Three sides of a hanging electronics cage need walls that carry equipment. I'd like one drawing for all three, six pieces a year.

Posts stand 280 mm apart between centres, with 203 mm of height between floor and deck. Measured from mid-height, their M4 threads are at ±71.5 mm on the two side walls and at ±61.5 mm on the back. Each wall carries one unit of up to 2.2 kg with M4 threads on a 120 x 130 mm pattern about the middle. On the back wall that unit sits outside and is 150 mm wide. Behind it, on the inside, goes a fuse block 100 mm wide, with M3 threads 40 mm to each side of the middle. Two 6 mm leads must pass through this wall: one brings the unit 48 V from the power board on the cage's floor, the other takes its 24 V to the fuse block.

One panel serves all three walls if it has every wall's holes, and at six a year an extra laser-cut hole costs less than a second part number. It is 3 mm 6061, 300 x 199 mm, which leaves 2 mm free at floor and deck.

Both sets of post holes are there, 143 and 123 mm apart in height, as is the 120 x 130 pattern. The fuse block's two screws come from outside and end up beneath the back wall's unit, so they are countersunk to let that unit lie flat. An M3 countersink goes about 2 mm deep; in 2 mm sheet it would run almost right through.

The leads pass a 30 x 60 mm window centred 100 mm to one side. Its near edge is at 85 mm, 10 clear of the unit. Its corners have a 10 mm radius, and tumbling takes the sharpness off the edges before paint.

The part in OpenSCAD (millimetres):

```openscad
// Cage panel.

$fn = 96;
eps = 0.01;

CLEAR = [[2.5, 2.9], [3, 3.4], [4, 4.5], [5, 5.5], [6, 6.6], [8, 9]];  // ISO 273, medium
SINK = 2.24;  // ISO 10642: head over thread
SUNK = 0.3;  // countersunk heads lie this far under the face

CELL = 80;
PLATE = 6;
TRUCK_PLATE = 8;
BEAM_Z = 2460;
BEAM_TOP = BEAM_Z + 2 * CELL;
DRIVE_BEAM_HIGH = 66;
BLOCK_TOP = 30;
RAIL_Z = BEAM_TOP + DRIVE_BEAM_HIGH;
TRUCK_Z = RAIL_Z + BLOCK_TOP;
STUB_Z = TRUCK_Z + TRUCK_PLATE;
BRIDGE_Z = STUB_Z + CELL;
DECK_Z = BRIDGE_Z + CELL + BLOCK_TOP;
CAGE = 300;
CAGE_Z = 2705;
POST = 20;
PANEL = 3;
POST_LENGTH = DECK_Z - CAGE_Z - PLATE;
BOX_HOLES = [120, 130];  // one pattern on the cage's panels serves converter, computer and safety unit
FUSE_BLOCK_HOLES = [-40, 40];

module corners(dx, dy, z = 0) {
    for (i = [-1, 1], j = [-1, 1])
        translate([i * dx / 2, j * dy / 2, z]) children();
}

// Through hole, down from the origin
module bore(diameter, depth) {
    translate([0, 0, -depth - eps])
        cylinder(d = diameter, h = depth + 2 * eps);
}

module countersunk(thread, depth) {
    clear = lookup(thread, CLEAR);
    mouth = SINK * thread / 2 + SUNK + 1;
    sink = mouth - clear / 2;
    bore(clear, depth);
    translate([0, 0, 1 - sink])
        cylinder(r1 = clear / 2, r2 = mouth, h = sink);
}

module rounded(wide, high, radius) {
    offset(r = radius) offset(delta = -radius)
        square([wide, high], center = true);
}

module sheet(wide, high, thickness, radius = 4) {
    linear_extrude(thickness) rounded(wide, high, radius);
}

module window(x, y, wide, high, thickness, radius = 5) {
    translate([x, y, -eps])
        linear_extrude(thickness + 2 * eps) rounded(wide, high, radius);
}

difference() {
    sheet(CAGE, POST_LENGTH - 4, PANEL);
    for (rise = [0, 20])  // the side panels' screws and the back panel's
        corners(CAGE - POST, POST_LENGTH - 60 - rise, PANEL)
            bore(lookup(4, CLEAR), PANEL);
    corners(BOX_HOLES[0], BOX_HOLES[1], PANEL)
        bore(lookup(4, CLEAR), PANEL);
    for (x = FUSE_BLOCK_HOLES)
        translate([x, 0, PANEL]) countersunk(3, PANEL);
    window(100, 40, 30, 60, PANEL, 10);
}
```
